We need 12,000 posts a year to hold the roof of a quadcopter over its electronics, four in each aircraft. The two plates they join are 20 mm apart, face to face, with 3.2 mm holes.

An M3 screw enters each post from below by 5 mm, and another from above by 4 to 4.3 mm. Two of the four posts also carry a soft plastic ear, which is pushed over the post, grips its outside over the lowest 6 mm and must not creep up. The battery on the roof pulls or pushes with up to 17 N; assume that one post takes it all. Every gram counts, and the posts are in plain view.

At 17 N strength is no issue, so the M3 thread sets the diameter. With 5 mm outside before knurling, 1 mm of wall remains round the thread, an area of 12.6 mm², and the stress is 1.4 MPa. Aluminium 6061-T6 is ample and light. The post is turned from bar and anodised black.

The length is 20 mm, and both ends are threaded 7 mm deep, which leaves 2 mm beyond the longer screw. Both ends are the same, so it can't be fitted upside down. A 2.5 mm hole runs right through.

The outside has a diamond knurl of 0.5 mm pitch over its whole length, to give the soft ears something to bite on. A smooth 5 mm post would grip them by 0.2 mm less and leave only friction to stop them from creeping up. The knurl is rolled on the solid bar, before the hole is drilled, so that the thin wall isn't squeezed. It raises the 5 mm to 5.2 mm across the crests and adds no weight, as rolling only moves the metal. The program draws it as a plain cylinder at its crests, much as it draws the threads as plain bores, and calls for it in a comment. The end edges have 0.2 mm chamfers, which also lead the ears on.

CAD program (FreeCAD, mm):

```python
"""Short standoff. Knurled outside, M3 in both ends."""

import FreeCAD as App
import Part
from FreeCAD import Vector

POST_D, POST_SHORT, POST_THREAD = 5, 20, 7
KNURL_D = POST_D + 0.2  # diamond knurl, 0.5 pitch, full length, rolled before drilling; drawn plain at its crests

length = POST_SHORT

post = Part.makeCylinder(KNURL_D / 2, length)
post = post.makeChamfer(0.2, [e for e in post.Edges if isinstance(e.Curve, Part.Circle)])
for z0, z1 in ((0, POST_THREAD), (length - POST_THREAD, length)):
    post = post.cut(Part.makeCylinder(3 / 2, z1 - z0, Vector(0, 0, z0)))
post = post.cut(Part.makeCylinder(1.25, length))

result = post
Part.show(result)
```
